A robot's wrist joint needs a body that holds its drive and joins the previous joint at right angles. Zero is where the axes cross; z runs along the drive toward its cap, x toward the previous joint.

1. Gear unit, 70 mm across, enters from z −48 and seats at −26.5; eight M3 on 64 mm.
2. Seal 22×3 at −32.5; bearing 26×5 from −28, on a 1 mm wave spring.
3. Stator 50 mm across from −18 to −8; windings 46 mm, 4 mm longer at each end. Its leads leave at the cap end, at 215° (from x toward y).
4. Rear plate, 67.4 mm, rests at −1.5 with a 50 mm spigot; three M3 at radius 30, at 60°, 180° and 300°. Its brake bush, 10 mm across, at radius 25 and 120°, reaches down to −3.5.
5. Cap fits round 76 mm, on a rim sloping 25° through z 26, higher toward x.
6. Previous joint: shoulder at x 77.3, spigot 65.9×7, eight radial M3 at x 73.8, a 3 mm clocking pin on the −z side, and a rubber band gripping 72 mm.
7. Wires pass from x to the cap.

Torque is 41 Nm about either axis. Yearly need: 4,000.

At 4,000 a year a T-shaped hollow body with this many seats pays for a die. I cast it in A380, with one core from each of its three open ends, and powder coat it. Only the seats are bored, from 0.3 to 0.7 mm of stock; the rubber band's seat is turned down from 75 to 72 mm.

A 5 mm web crosses the barrel between gear and motor. The gear screws are tapped through it. On its other side stands a can for the stator, 3 mm thick, with a hub below for bearing, spring and seal. Inside the can the web is 3.5 mm thick. Three ribs from can to barrel carry the rear plate's screws.

The barrel wall is 3 mm round the gear. Above the web it starts at 3.3 mm and thins with 1° of draft to about 2.2 mm at the highest point of the rim, where it carries only the cap. The gap between can and barrel is the wires' way up.

Port and barrel meet in a 5 mm blend. The port's socket is bored to 66 mm and notched for the pin.

CAD program (FreeCAD, mm):

```python
"""Wrist 2 housing."""

import math

import FreeCAD as App
import Part
from FreeCAD import Vector

WRIST_1_OFFSET = 126.3
PITCH = {3: 0.5}
CLEARANCE = {3: 3.4}
SUNK_HEAD = {3: 5.5}  # ISO 14581
DRILL_POINT = 118
LEAD_IN, EDGE = 0.5, 0.3
SLIP = 0.04
CAST_STOCK = 0.5
DRAFT = 1
SEAM_GAP = 1
HEAD_SUNK = 0.25
NOTCH_WIDTH = 3.1
NOTCH_DEPTH = 4.6
EIGHT = [22.5 + 45 * k for k in range(8)]
seam_outside, seam_seat, seam_bore, seam_depth, seam_screw = 75, 72, 66, 7, 3
RIM_SLOPE = 25
bearing_d, bearing_width = 26, 5  # 6803

barrel, blend, end, rim, inside, web, floor, can = 76, 5, -48, 26, 69.4, 5, 3.5, 56
gear_d, gear_face, gear_length, outer_ring = 70, -50, 23.5, 15  # size 14
gear_screw, gear_screw_length, gear_circle = 3, 20, 64
gear_angles = [45 * k for k in range(8)]
seal_d, seal_width = 22, 3
shaft, hub = 17, 31
stator_d, stack, end_turns, winding_d = 50, 10, (4, 4), 46
pin_r, brake_angle, lead_angle, lead_slot = 25, 120, 215, 8
plate_d = 67.4
post_r, posts = 30, [60, 180, 300]

PLATE, PLATE_SPIGOT, PLATE_LIP, BEARING_SPRING = 3, 2, 1.5, 1
STANDOFF_STUD = 8
BUSH_D = 10

gear_seat = gear_face + gear_length
can_floor = gear_seat + floor
front_bearing = can_floor - bearing_width
spring_seat = front_bearing - BEARING_SPRING
seal_seat = spring_seat - LEAD_IN - seal_width
hub_end = seal_seat - PLATE_LIP
stator_seat = can_floor + 1 + end_turns[0]
stack_top = stator_seat + stack
can_top = stack_top + end_turns[1] + 0.5 + PLATE_SPIGOT
bearing_seat = bearing_d + SLIP / 2
collar_z = end - SEAM_GAP
web_top = gear_seat + web
WRIST_2_PORT = WRIST_1_OFFSET + collar_z
UP = Vector(0, 0, 1)


def port_face(reach):
    """The end of a side port: z out of the socket, x toward its notch."""
    return App.Placement(Vector(reach, 0, 0), App.Rotation(Vector(0, 1, 0), 90))


def polar(r, angle, z=0):
    return Vector(r * math.cos(math.radians(angle)), r * math.sin(math.radians(angle)), z)


def lean(height, angle=DRAFT):
    return height * math.tan(math.radians(angle))


def point_length(d):
    return d / 2 / math.tan(math.radians(DRILL_POINT / 2))


def outline(section):
    """Draws a section from its corners (r, z) or, rounded, (r, z, radius)."""
    points = [Vector(-corner[0], 0, corner[1]) for corner in section]
    path = []
    for k, corner in enumerate(section):
        here = points[k]
        if len(corner) == 2:
            path.append((here, None, here))
            continue
        radius = corner[2]
        back = (points[k - 1] - here).normalize()
        on = (points[(k + 1) % len(points)] - here).normalize()
        half = back.getAngle(on) / 2
        leg = radius / math.tan(half)
        middle = here + (back + on).normalize() * (radius / math.sin(half) - radius)
        path.append((here + back * leg, middle, here + on * leg))
    edges = []
    for k, (start, middle, stop) in enumerate(path):
        edges.append(Part.LineSegment(path[k - 1][2], start).toShape())
        if middle is not None:
            edges.append(Part.Arc(start, middle, stop).toShape())
    return Part.Face(Part.Wire(edges))


def turn(section, about=App.Placement()):
    """Revolves a section (r, z) about a placement's z axis."""
    return outline(section).revolve(Vector(0, 0, 0), UP, 360).transformed(about.toMatrix())


def ring_section(bore, d, z0, z1):
    return [(bore / 2, z0), (d / 2, z0), (d / 2, z1), (bore / 2, z1)]


def bore(d, mouth, floor, lead_in=LEAD_IN, about=App.Placement()):
    """A flat-bottomed bore with a chamfered mouth."""
    inward = math.copysign(lead_in, floor - mouth)
    chamfered = [(d / 2, mouth + inward), (d / 2 + lead_in, mouth)] if lead_in else [(d / 2, mouth)]
    return turn([(0, floor), (d / 2, floor), *chamfered, (0, mouth)], about)


def drilling(at, along, section):
    return turn(section, App.Placement(at, App.Rotation(UP, along)))


def tapped(at, along, size, thread):
    d, depth = size - PITCH[size], thread + 2 * PITCH[size]
    return drilling(at, along, [(0, -0.01), (size / 2, -0.01), (size / 2, thread), (d / 2, thread), (d / 2, depth), (0, depth + point_length(d))])


def tapered_block(length, width, r, angle, z0, z1, taper=DRAFT):
    """A block at a polar place, which narrows from z0 to z1."""
    wires = []
    for z, inset in ((z0, 0), (z1, lean(abs(z1 - z0), taper))):
        x, y = length / 2 - inset, width / 2 - inset
        wires.append(Part.makePolygon([
            Vector(r - x, -y, z), Vector(r + x, -y, z), Vector(r + x, y, z), Vector(r - x, y, z), Vector(r - x, -y, z),
        ]))
    return Part.makeLoft(wires, True, True).rotated(Vector(0, 0, 0), UP, angle)


def socket_holes(mouth):
    sink = SUNK_HEAD[seam_screw] + 2 * HEAD_SUNK
    d, depth = CLEARANCE[seam_screw], (seam_seat - seam_bore) / 2 + 0.5
    section = [(0, -1.3), (sink / 2 + 1, -1.3), (sink / 2 + 1, -1), (d / 2, sink / 2 - d / 2), (d / 2, depth), (0, depth + point_length(d))]
    holes = []
    for a in EIGHT:
        at = mouth.multVec(polar(seam_seat / 2, a, -seam_depth / 2))
        axis = mouth.multVec(Vector(0, 0, -seam_depth / 2))
        holes.append(drilling(at, axis - at, section))
    return holes


def socket(mouth):
    """Band seat, bore, clocking notch and countersunk holes of a seam."""
    notch = Part.makeBox((seam_seat - seam_bore) / 2 + 2, NOTCH_WIDTH, 2 * NOTCH_DEPTH,
                         Vector(seam_bore / 2 - 1, -NOTCH_WIDTH / 2, -NOTCH_DEPTH))
    return [
        turn(ring_section(seam_seat, seam_outside + 6, -seam_depth, 2), mouth),
        bore(seam_bore, 0, -seam_depth - 1, about=mouth),
        notch.transformed(mouth.toMatrix()),
    ]


def housing_skin(reach):
    """Barrel and side port, blended."""
    skin = Part.makeCylinder(barrel / 2, 2 * barrel, Vector(0, 0, -barrel)).rotated(Vector(0, 0, 0), UP, 180)
    port = Part.makeCylinder(seam_outside / 2, reach + barrel).transformed(port_face(0).toMatrix())
    skin = skin.fuse(port).removeSplitter()
    skin = skin.makeFillet(blend, [e for e in skin.Edges if not isinstance(e.Curve, (Part.Line, Part.Circle))])
    below_rim = Part.makeBox(600, 600, 600, Vector(-300, -300, -600))
    below_rim = below_rim.transformed(App.Placement(Vector(0, 0, rim), App.Rotation(Vector(0, 1, 0), -RIM_SLOPE)).toMatrix())
    within_ends = Part.makeBox(reach + 100, 200, 200, Vector(-100, -100, end))
    return skin.common(below_rim).common(within_ends)


def gear_core():
    mouth, seat, r = end - CAST_STOCK, gear_seat - CAST_STOCK, gear_d / 2 - 0.3
    return turn([(0, mouth), (r, mouth), (r - lean(seat - mouth), seat, 0.8), (hub / 2 + 0.4, seat, 0.8), (hub / 2, hub_end, 0.8), (0, hub_end)])


def barrel_room():
    """The drafted wall round the motor can, from the web up past the rim."""
    return [(inside / 2, web_top), (inside / 2 + lean(barrel - web_top), barrel), (0, barrel)]


def motor_core():
    top, (foot, *wall) = can_top + CAST_STOCK, barrel_room()
    seal, bearing, winding, stator = seal_d / 2 - CAST_STOCK, bearing_d / 2 - CAST_STOCK, winding_d / 2 + 0.7, stator_d / 2 - 0.3
    core = turn([
        (0, hub_end), (shaft / 2 + 0.8, hub_end), (shaft / 2 + 1, seal_seat + CAST_STOCK), (seal - 0.2, seal_seat + CAST_STOCK),
        (seal, spring_seat + CAST_STOCK), (bearing - 0.2, spring_seat + CAST_STOCK), (bearing, can_floor), (winding - 0.2, can_floor, 0.8),
        (winding, stator_seat + CAST_STOCK), (stator - lean(top - stator_seat), stator_seat + CAST_STOCK), (stator, top),
        (can / 2, top), (can / 2 + lean(top - web_top), web_top, 0.8), (*foot, 0.8), *wall,
    ])
    for angle in posts:  # ribs from can to wall, which carry the standoffs
        core = core.cut(tapered_block(12, 7, can / 2 + 5, angle, web_top - 1, top))
    # slot for the motor leads
    slot = tapered_block(8, lead_slot + 1, stator_d / 2 + 1.5, lead_angle, top + 1, stack_top, 3 * DRAFT)
    # notch for the end of the brake bush
    notch = tapered_block(8, BUSH_D + 2, stator_d / 2 + 1.5, brake_angle, top + 1, top - PLATE_SPIGOT - CAST_STOCK - 0.5, 3 * DRAFT)
    return core.fuse(slot).fuse(notch).removeSplitter()


def port_core(reach):
    mouth, r = port_face(reach + CAST_STOCK), seam_bore / 2 - 0.3
    core = Part.makeCone(r - lean(reach), r, reach, Vector(0, 0, -reach)).transformed(mouth.toMatrix())
    core = core.cut(turn(ring_section(0, barrel, -barrel, web_top + 1)))
    return core.cut(turn([(0, web_top), *barrel_room()]))


def gear_holes():
    return [tapped(polar(gear_circle / 2, a, gear_seat), UP, gear_screw, gear_screw_length - outer_ring + 1.2) for a in gear_angles]


def post_holes():
    return [tapped(polar(post_r, a, can_top), Vector(0, 0, -1), 3, STANDOFF_STUD - PLATE + 1.5) for a in posts]


reach = WRIST_2_PORT

piece = housing_skin(reach)
for core in (gear_core(), motor_core(), port_core(reach)):
    piece = piece.cut(core)

relief, pocket = hub / 2 + 1.5, gear_d / 2
cuts = [
    turn([(relief, end), (pocket + LEAD_IN, end), (pocket, end + LEAD_IN), (pocket, gear_seat), (relief, gear_seat)]),
    bore(plate_d + 1, can_top + 1, can_top, 0),
    bore(stator_d, can_top, stator_seat),
    bore(bearing_seat, can_floor, spring_seat),
    bore(seal_d, spring_seat, seal_seat, EDGE),
    *gear_holes(),
    *post_holes(),
    *socket(port_face(reach)),
    *socket_holes(port_face(reach)),
]
for tool in cuts:
    piece = piece.cut(tool)

result = piece.removeSplitter()
Part.show(result)
```
